This is the face of a bench-top control box, 1,000 a year. All positions are x, z in mm from its centre, seen from the front.

The box behind it measures 288 x 170 outside. It offers four M5 threads at ±133.5, ±72.5. Upper and lower pairs sit in separate folded pieces, some tenths out.

Three things come through:
- an operator screen at 25.5, 0, with a standard cut-out of 192 x 138;
- a plastic switch frame at -108.5, -14, measuring 45 x 52 and put in from behind until its ears, 66 high overall, stop on the panel;
- an alarm at -109.5, 54.5, for a standard 22.5 hole.

A finger presses the screen with up to 10 N. Two posts on the back, at -136.5 and -80.5, -14, carry the switch, whose handle is pulled up with 20 N, 22 in front. Each post screws onto an M4 weld stud. A third such stud, at -83, 56, takes the panel's earth wire, as the switch carries 220 V mains. The air is damp and carries acid mist.

Everything here lies in one plane, so the panel is a flat laser-cut blank without bends, in DC01 steel, powder coated against the mist. It covers the full 288 x 170 mm, with 1 mm corners. The three studs are welded to its back before coating, so they need no holes, and are masked, so the earth wire meets bare metal. The program shows the blank without them.

The screen's cut-out leaves strips only 16 mm high above and below it. Suppose one strip carried the whole 10 N as a free beam 192 mm long: 480 Nmm on a section modulus of 6 mm³ is 80 MPa. At 1 mm thickness it would be 180 MPa, above the 140 MPa at which this steel may yield. I use 1.5 mm.

The switch window is 45.5 x 52.5 mm. The frame has 0.25 mm on each side. The strip of 12.75 mm at its left takes half the switch's 20 N x 22 mm: 220 Nmm on 4.8 mm³, or 46 MPa.

The screw holes are 6.5 mm, so each M5 screw can sit 0.75 mm off centre to suit the two folded pieces.

CAD program (CadQuery, mm):

```python
"""Front panel, drawn lying flat: y here is the z of the stated positions, and the front face is at z = 0."""

import cadquery as cq

WIDTH, HEIGHT, SHEET, PANEL_CORNER = 288, 170, 1.5, 1  # one thickness for all sheet pieces
PANEL_SCREWS = [(x, z) for z in (72.5, -72.5) for x in (-133.5, 133.5)]
WIDE = {4: 5.5, 5: 6.5}  # screw holes whose pattern lies across bends
SCREEN_X = 25.5
CUTOUT_W, CUTOUT_H, CUTOUT_R = 192, 138, 2  # the standard cut-out of a 7 inch operator panel
BUZZER_X = -109.5
BUZZER_Z = 54.5
BUZZER_HOLE = 22.5
BREAKER_X = -108.5
BREAKER_Z = -14
SURROUND_W = 45
SURROUND_H = 52
WINDOW_W, WINDOW_H = SURROUND_W + 0.5, SURROUND_H + 0.5


def rounded_plate(width, height, radius):
    return cq.Workplane("XY").rect(width, height).extrude(-SHEET).edges("|Z").fillet(radius)


result = (
    rounded_plate(WIDTH, HEIGHT, PANEL_CORNER)
    .cut(rounded_plate(CUTOUT_W, CUTOUT_H, CUTOUT_R).translate((SCREEN_X, 0, 0)))
    .cut(rounded_plate(WINDOW_W, WINDOW_H, 0.5).translate((BREAKER_X, BREAKER_Z, 0)))
    .cut(cq.Workplane("XY").center(BUZZER_X, BUZZER_Z).circle(BUZZER_HOLE / 2).extrude(-SHEET))
    .cut(cq.Workplane("XY").pushPoints(PANEL_SCREWS).circle(WIDE[5] / 2).extrude(-SHEET))
)
```
